- The nodding part of a robot wrist: joins the A5 drive to the A6 reducer and houses a pair of mitre gears.
- Datum: where A5 (z) and A6 (x) cross.
- It swings ±119 degrees between cheeks 114 mm apart.
- A5 output: hub 68 mm across, its face at z 42, eight M6 screws on a 50 circle. The reducer's housing round it, 86 mm across, stands still and reaches z 50.
- Opposite: a bearing trunnion, 63 mm across, enters from z -55 and reaches z -37.
- A6 reducer: seat at x 114, flange 110, spigot 86 x 4, twelve M4 on a 98 circle.
- Gears: 62.4 mm across, one on x and one on -z, in fluid grease that must not leak.
- Load: 30 kg beyond the reducer; 244 N m peak at A5.
- 24 a year.

Three precise seats on two crossing axes want one rigid block. At 24 a year I mill it from square 6061 bar, working from five sides; a casting would need a pattern and the same milling.

The frame is 110 mm wide along A5, which leaves 2 mm to each cheek. A recess 90 mm across and 9 mm deep clears the A5 housing, by 2 mm all round and 4 mm at its end. A bore of 66 mm from the front and one of 63 mm from the trunnion's side meet inside and just clear the gears. They form the grease room. A floor of 9 to 10 mm remains under the A5 hub and carries its eight M6 threads. They run through into the grease, so the screws go in with thread locker, which also seals them; the trunnion's seat and the A6 flange get liquid gasket. At 244 N m each screw sees 244 / 0.025 / 8 = 1.2 kN.

The front is round, 109 mm across, to match the reducer. A set screw holds the trunnion. Two M8 plugs on opposite sides fill and drain the grease, and two reamed holes take gauge pins for zeroing A5 and A6.

The part in build123d (millimetres):

```python
"""Swing frame."""

import math
from functools import cache
from types import SimpleNamespace as Sizes
from build123d import *

GAUGE = (5, 8)
OIL_PLUG = (8, 10)
WRIST_HALF = 70
CARTRIDGE_Z = 37
SWING_R, SWING_L, SWING_BORE, SWING_FLOOR, TRUNNION_D = 55, 114, 66, 32, 63
REDUCER = {
    "A1": Sizes(od=370, t=25, circle=340, n=12, m=12, body=315, rear=55, out=55, outd=292, ocircle=180, on=8, om=12, through=True, bore=70, ratio=125, kg=58),
    "A2": Sizes(od=300, t=25, circle=272, n=12, m=12, body=240, rear=25, out=61, outd=210, ocircle=140, on=12, om=12, through=False, bore=40, ratio=160, kg=29),
    "A3": Sizes(od=224, t=20, circle=200, n=12, m=8, body=175, rear=25, out=56, outd=150, ocircle=120, on=12, om=10, through=False, bore=36, ratio=125, kg=14),
    "A4": Sizes(od=156, t=12, circle=140, n=8, m=6, body=120, rear=25, out=38, outd=98, ocircle=60, on=8, om=8, through=False, bore=24, ratio=80, kg=5),
    "A5": Sizes(od=110, t=8, circle=98, n=12, m=4, body=86, rear=4, out=36, outd=68, ocircle=50, on=8, om=6, through=True, bore=20, ratio=80, kg=1.8),
    "A6": Sizes(od=110, t=8, circle=98, n=12, m=4, body=86, rear=4, out=36, outd=68, ocircle=50, on=8, om=6, through=False, bore=20, ratio=50, kg=1.8),
}
PITCH = {3: 0.5, 4: 0.7, 5: 0.8, 6: 1, 8: 1.25, 10: 1.5, 12: 1.75, 16: 2, 20: 2.5}
TAP_DRILL = {3: 2.5, 4: 3.3, 5: 4.2, 6: 5, 8: 6.8, 10: 8.5, 12: 10.2, 16: 14, 20: 17.5}
UNDER = (Align.CENTER, Align.CENTER, Align.MAX)
TO_X = Rot(0, 90, 0)
TO_Y = Rot(-90, 0, 0)
TO_NY = Rot(90, 0, 0)
FLIP = Rot(180, 0, 0)


def polar(r, degrees):
    return r * math.cos(math.radians(degrees)), r * math.sin(math.radians(degrees))


def ring(n, circle, z=0, at=Location(), start=None):
    """Places on a bolt circle; their z is the way the screws come from."""
    start = 180 / n if start is None else start
    return [at * Pos(*polar(circle / 2, start + 360 * k / n), z) for k in range(n)]


def outline(points, plane=Plane.XY):
    return plane * Face(Wire.make_polygon([(*p, 0) for p in points]))


def profile(points):
    """Half section (r, z) of a round piece."""
    return outline(points, Plane.XZ)


def cut(places, tool):
    with Locations(*places):
        add(tool, mode=Mode.SUBTRACT)


def drill(places, d, depth, above=0):
    """Plain holes, from each place along its -z."""
    cut(places, Solid.make_cylinder(d / 2, depth + above, Plane.XY.offset(-depth)))


def tap(places, m, depth, above=0):
    """Blind threads; the tap drill goes three pitches deeper and ends in its point."""
    r, end = TAP_DRILL[m] / 2, depth + 3 * PITCH[m]
    cut(places, Solid.revolve(profile([(0, above), (m / 2, above), (m / 2, -depth), (r, -depth), (r, -end), (0, -end - 0.6 * r)]), 360, Axis.Z))


def tap_through(places, m, depth, wall, above=0):
    """Threads for a plug, nipple or fitting; the tap drill goes on through the wall."""
    drill(places, m, depth, above)
    drill(places, TAP_DRILL[m], wall)


def ream(places, d, depth, above=0):
    """Blind holes for pins; the drill, 0.3 smaller, goes 0.5 deeper and ends in its point."""
    r, end = d / 2 - 0.15, depth + 0.5
    cut(places, Solid.revolve(profile([(0, above), (d / 2, above), (d / 2, -depth), (r, -depth), (r, -end), (0, -end - 0.6 * r)]), 360, Axis.Z))


def case_holes(axis, z=0, at=Location()):
    return ring(REDUCER[axis].n, REDUCER[axis].circle, z, at)


def output_holes(axis, z=0, at=Location()):
    return ring(REDUCER[axis].on, REDUCER[axis].ocircle, z, at)


A5_GAUGE = FLIP * Pos(35, 35)
A6_FRAME, SWING_BLOCK, SWING_RELIEF = Pos(SWING_L, 0, 0) * TO_X, 57, (90, 9)
SWING_SEAT_Z = WRIST_HALF + REDUCER["A5"].t - REDUCER["A5"].out
SWING_PLUGS = [Pos(30, j * SWING_R, 0) * way for j, way in ((1, TO_Y), (-1, TO_NY))]
TRUNNION_LOCK = Pos(0, TRUNNION_D / 2 - 0.02, -(SWING_R + CARTRIDGE_Z) / 2) * TO_Y  # the tip of its set screw


@cache
def make_swing_frame():
    a5, a6 = REDUCER["A5"], REDUCER["A6"]
    with BuildPart() as part:
        Cylinder(SWING_R, 2 * SWING_R)
        with Locations((SWING_BLOCK / 2, 0, 0)):
            Box(SWING_BLOCK, 2 * SWING_R, 2 * SWING_R)
        with Locations(A6_FRAME):
            Cylinder(SWING_R - 0.5, SWING_L - SWING_BLOCK, align=UNDER)
        drill([Pos(0, 0, SWING_R)], *SWING_RELIEF)
        drill([Pos(0, 0, SWING_R)], a5.outd, SWING_R - SWING_SEAT_Z)
        drill([FLIP * Pos(0, 0, SWING_R)], TRUNNION_D, SWING_R + SWING_FLOOR)
        drill([A6_FRAME], SWING_BORE, SWING_L - 15)
        drill([A6_FRAME], a6.body, a6.rear + 1)
        drill(output_holes("A5", SWING_SEAT_Z), a5.om, 18)
        tap(case_holes("A6", 0, A6_FRAME), a6.m, 9.5)
        drill([TRUNNION_LOCK], 8, 1, SWING_R)
        tap_through(SWING_PLUGS, OIL_PLUG[0], 12, 24)
        ream([A5_GAUGE * Pos(0, 0, SWING_R), Pos(SWING_L - 25, 0, SWING_R - 0.5)], *GAUGE)
    return part.part


result = make_swing_frame()
```
